This cover keeps rain and dust off the controls on the right half of a robot's turret, and 60 a year are needed. From the centre of the turret's round base plate, 35 mm ahead of the slew axis, and from the plate's top, it is held by two M6 tabs 39 mm up, 361 mm out, at 19° and 158° from straight ahead, and it must clear a control box whose foot reaches 354 mm out and a frame 276 mm high beside the arm, leave 75 mm free from the middle plane, and sweep within 410 mm of the slew axis. A work lamp 182 mm ahead, 140 to 240 mm to the right and 100 to 200 mm up must shine forward through it, and a 0.45 kg beacon with an M22 stem stands on top, 225 mm back and 155 mm to the right.

A large, doubly curved shell at 60 a year suits thermoforming: one simple mould and no press. ASA stands sun and rain. The wall is 3 mm, and every side leans in by at least 3° so that the shell leaves the mould.

The rim's radius is 366 mm, between the control box and the sweep limit: with the 35 mm to the slew axis it sweeps 401 mm. The roof, 288 mm above the base, clears the frame, and the shell is trimmed 80 mm from the middle plane.

Six slots, 16 mm high at 21.5 mm pitch, let the lamp out. They are routed from outside. The 5.5 mm bars between them are the cover's weak spot.

The roof is flat under the beacon, with a 22.5 mm hole. The two screw holes are 7.5 mm for M6: ASA grows more than steel, some 1.4 mm between the screws for 25 K, or 0.7 mm at each. The screws point outward, so only 0.25 mm of that is across them, and the play takes that up. The other 0.66 mm is along them, and the wall bends by it: over 100 mm that strains it 0.03%. Wide washers spread the screws' pressure.

CAD program (build123d, mm):

```python
"""Right turret cover, drawn as the left one and mirrored.

x runs forward from the slew axis, y to the left and z up from the ground: the centre of the base plate's top is at (35, 0, 836.7).
"""

from functools import cache
from math import cos, pi, radians, sin, sqrt, tan
from build123d import *

TURRET_X, TURRET_R, COVER_LOW, COVER_BAND, COVER_TOP, COVER_GAP, COVER_WALL, COVER_DRAFT = 35, 366, 839, 916, 1125, 80, 3, 3
COVER_SCREWS = (19, 158)
COVER_SCREW_Z = 876
BEACON = (-190, -155)
GRILLE_Z, GRILLE_SLOTS, GRILLE_PITCH, GRILLE_SLOT, GRILLE_CUTTER = 936, 6, 21.5, 16, 63


def rod(d, a, b, mode=Mode.ADD):
    """A round from point a to point b."""
    axis = Vector(b) - Vector(a)
    add(Solid.make_cylinder(d / 2, axis.length, Plane(a, z_dir=axis)), mode=mode)


def bore(d, a, b):
    rod(d, a, b, Mode.SUBTRACT)


def holes_at(d, seats, depth=12):
    """Holes under screw seats."""
    for seat in seats:
        bore(d, (seat * Pos(0, 0, 2)).position, (seat * Pos(0, 0, -depth)).position)


def circle_of(d, count, start=0):
    return [(d / 2 * cos(radians(start + 360 * k / count)), d / 2 * sin(radians(start + 360 * k / count))) for k in range(count)]


def cover_seats(side):
    """Where the screws bear on a turret cover."""
    r = TURRET_R - (COVER_SCREW_Z - COVER_LOW) * tan(radians(COVER_DRAFT))
    return [Pos(TURRET_X, 0, COVER_SCREW_Z) * Rot(0, 0, side * angle) * Pos(r, 0, 0) * Rot(0, 90 - COVER_DRAFT, 0) for angle in COVER_SCREWS]


def cover_inset(z, lean, radius, wall):
    """How far a face that leans in from the band and rounds into the top lies inside the band's upper edge."""
    lean, rise, r = radians(lean), z - COVER_TOP + radius, radius - wall
    if rise <= r * sin(lean):
        return (z - COVER_BAND) * tan(lean) + wall / cos(lean)
    return (COVER_TOP - radius - COVER_BAND) * tan(lean) + radius / cos(lean) - sqrt(max(r * r - rise * rise, 0))


def dome_section(front, flank, rear):
    """An ellipse from rear to front, drawn in at the back so that it keeps its draft there."""
    points = []
    for u, v in circle_of(2, 24, -90):
        x = (front - rear + u * (front + rear)) / 2
        limit = sqrt(max(1 - (min(x, 0) / rear) ** 2, 0))
        points.append(Vector(x, flank * max(-limit, min(v, limit))))
    return Face(Wire([Edge.make_spline(points, periodic=True, parameters=list(range(25)))]))


COVER_BAND_R = TURRET_R - (COVER_BAND - COVER_LOW) * tan(radians(COVER_DRAFT))


def dome_reach(z, wall=0):
    """How far the covers reach to the front, the flank and the rear at this height."""
    return [COVER_BAND_R - (cover_inset(z, lean, radius, wall) if z > COVER_BAND else wall) for lean, radius in ((14, 230), (5, 45), (3, 35))]


@cache
def turret_dome(wall=0, low=COVER_LOW):
    """The skin of both turret covers, or with a wall the room inside it."""
    with BuildPart() as part:
        for step in range(13):
            z = COVER_BAND + (COVER_TOP - wall - COVER_BAND) * sin(step * pi / 24)
            with BuildSketch(Plane.XY.offset(z)), Locations((TURRET_X, 0)):
                add(dome_section(*dome_reach(z, wall)))
        loft()
        rim = part.faces().sort_by(Axis.Z)[0]
        grown = 1 + (COVER_BAND - low) * tan(radians(COVER_DRAFT)) / (COVER_BAND_R - wall)
        loft([rim, Pos(0, 0, low - COVER_BAND) * rim.scale(grown, about=(TURRET_X, 0, COVER_BAND))])
    return part.part


def grille_slots():
    """Where the slot cutter's underside starts and ends in each slot before the left lamp."""
    for k in range(GRILLE_SLOTS):
        z = GRILLE_Z + k * GRILLE_PITCH
        front, flank, rear = dome_reach(z)
        a, b = (Vector(TURRET_X + (front - rear + (front + rear) * sqrt(1 - (y / flank) ** 2)) / 2, y, z - GRILLE_SLOT / 2) for y in (122 + 6 * k, 203 + k))
        outward = (b - a).normalized().rotate(Axis.Z, -90) * (GRILLE_CUTTER / 2 - 11)
        yield a + outward, b + outward


@cache
def make_left_turret_cover():
    skin, room = turret_dome(), turret_dome(COVER_WALL, COVER_LOW - 20)
    with BuildPart() as part:
        add(skin)
        add(room, mode=Mode.SUBTRACT)
        split(bisect_by=Plane.XZ.offset(-COVER_GAP), keep=Keep.BOTTOM)
        for start, end in grille_slots():
            with BuildSketch(Plane((start + end) / 2, end - start)):
                SlotCenterToCenter((end - start).length, GRILLE_CUTTER)
        extrude(amount=GRILLE_SLOT, mode=Mode.SUBTRACT)
        holes_at(7.5, cover_seats(1))
    return part.part


cover = mirror(make_left_turret_cover(), Plane.XZ)
with BuildPart() as part:
    add(cover)
    holes_at(22.5, [Pos(*BEACON, COVER_TOP)])

result = part.part
```
